- Hangs the top of a vertical guide rod from a horizontal bar. A lift carriage slides on the rod.
- Rod: 30 mm diameter with a flat top end, and an M16 thread in that end.
- Bar: 40 mm wide with a flat underside. Its nearer face is 47 mm from the rod's axis.
- An air cylinder stands beside the rod, its side 42 mm from the rod's axis.
- The rod must hang square to the bar. Its exact place comes from the carriage's bushes, so allow it to shift slightly before it is fixed.
- Load: a bending moment of 184 N m from the rod, in the plane that crosses the bar. The vertical load is small: the rod's weight and about 0.2 kN of bush friction.
- Cement dust.
- 48 a year, four to a machine.

The 184 N m has to cross the 47 mm from rod to bar. A plate 48 mm wide and 20 mm thick sees 184 N m / 3200 mm³ = 58 MPa at the bar's face, which suits S235.

The block is laser cut and welded with 28 mm of its length under the bar. Welding pulls it out of square, so the rod's seat is cut afterwards: a spot face 1 mm deep, square to the bar. It is 34 mm across for a 30 mm rod, and the screw hole is 17.5 mm for M16. The rod can therefore move 0.75 mm any way to follow the bushes before the screw is tightened.

The half width of 24 mm leaves 18 mm to the cylinder.

CAD program (build123d, mm):

```python
"""Rod block."""

from functools import cache
from math import radians, sin, tan
from build123d import *

X = (1, 0, 0)
Y = (0, 1, 0)
Z = (0, 0, 1)
CLEAR = {5: 5.5, 6: 6.6, 8: 9, 10: 11, 12: 13.5, 14: 15.5, 16: 17.5}
GUIDE_T = 8
LIFT_GAP = 80
BAR = (40, 60, 4)
BAR_U = LIFT_GAP - GUIDE_T - BAR[0]
ROD_U = -15
ROD_BLOCK_T = 20
SPOT_FACE = (34, 1)  # cut in the rod blocks after welding


def at(p, z=Z, x=None):
    return Location(Plane(tuple(p), x_dir=x or (X if abs(z[0]) < 0.9 else Y), z_dir=z))


def outline(points):
    """A face through corners (x, y) or (x, y, radius)."""
    spots, corners = [Vector(p[0], p[1]) for p in points], []
    for i, p in enumerate(spots):
        r = points[i][2] if len(points[i]) > 2 else 0
        a, b = (spots[i - 1] - p).normalized(), (spots[(i + 1) % len(spots)] - p).normalized()
        half = radians(a.get_angle(b)) / 2
        corners.append((p + a * (r / tan(half)), p + (a + b).normalized() * (r / sin(half) - r), p + b * (r / tan(half))) if r else (p,))
    edges = []
    for here, after in zip(corners, corners[1:] + corners[:1]):
        edges += [Edge.make_three_point_arc(*here)] if len(here) > 1 else []
        edges += [Edge.make_line(here[-1], after[0])] if (here[-1] - after[0]).length > 1e-6 else []
    return Face(Wire(edges))


def pegs(d, points, along, length, mode=Mode.ADD):
    with Locations(*[at(p, along) for p in points]):
        Cylinder(d / 2, length, align=(Align.CENTER, Align.CENTER, Align.MIN), mode=mode)


def holes(d, points, along, depth):
    pegs(d, points, along, depth, Mode.SUBTRACT)


def plate(corners, t, *drilled):
    """A flat piece with through holes, given as (diameter, points)."""
    with BuildPart() as p:
        with BuildSketch():
            add(outline(corners))
            for d, points in drilled:
                with Locations(*points):
                    Circle(d / 2, mode=Mode.SUBTRACT)
        extrude(amount=t)
    return p.part


@cache
def make_rod_block():
    """The spot face is cut after welding, square to the bar; it is wider than the rod, which finds its place from the carriage."""
    with BuildPart() as p:
        add(plate([(BAR_U - ROD_U + 28, -24), (BAR_U - ROD_U + 28, 24), (-24, 24, 10), (-24, -24, 10)], ROD_BLOCK_T, (CLEAR[16], [(0, 0)])))
        holes(SPOT_FACE[0], [(0, 0, 0)], Z, SPOT_FACE[1])
    return p.part


result = make_rod_block()
```
